A flat metal conductor leaves a plastic tray through its floor. Buffer must not follow it while the tray lies flat.

What it has to fit:
- Conductor 6 x 0.6 mm, pushed through from above after this part is in place.
- A well 7.6 x 2.2 mm with R0.8 corners, centred on the conductor, its bottom 2.6 mm under the tray's floor. It widens slightly upward.
- A slot 6.4 x 1 mm in the bottom of the well.
- Measured from the well's bottom, the conductor is straight for 1.8 mm and then starts to bend.

What it has to stand:
- About 3 mm of liquid above it.
- Buffer with 20% methanol, 4 to 40 °C.
- 12,000 are needed a year.

The head is tiny, so a light squeeze all round is enough. Silicone withstands the buffer and is soft enough to push in by hand.

The slit is the conductor's own size, 6 x 0.6 mm. Round it goes a wall of 1 mm, where the well leaves 0.8 mm, so the rubber is squeezed 20% between metal and plastic. The outside is therefore 8 x 2.6 mm with 1 mm corners.

I make it 1.8 mm high, as far as the conductor is straight. Squeezed rubber keeps its volume: its section shrinks from 16.3 to 12.6 mm², so in place it rises to about 2.3 mm, round the start of the bend but still under the tray's floor. The seal is made on the straight 1.8 mm below. A 0.3 mm chamfer round the lower edge leads it into the well. It is compression moulded, with a blade in the lower half of the mould to form the slit and the parting in the top face.

CAD program (CadQuery, mm):

```python
"""Grommet."""

import cadquery as cq

SHEET = 0.6
ARM_W = 6
GROMMET_WALL = 1
GROMMET_H = 1.8

# Drawn free: its well squeezes it onto the conductor, ARM_W x SHEET
grommet = (
    cq.Workplane("XY")
    .box(
        ARM_W + 2 * GROMMET_WALL,
        SHEET + 2 * GROMMET_WALL,
        GROMMET_H,
        centered=(True, True, False),
    )
    .edges("|Z")
    .fillet(GROMMET_WALL)
    .faces("<Z")
    .edges()
    .chamfer(0.3)
    .faces("<Z")
    .workplane(origin=(0, 0, 0))
    .rect(ARM_W, SHEET)
    .cutThruAll()
)

result = grommet
```
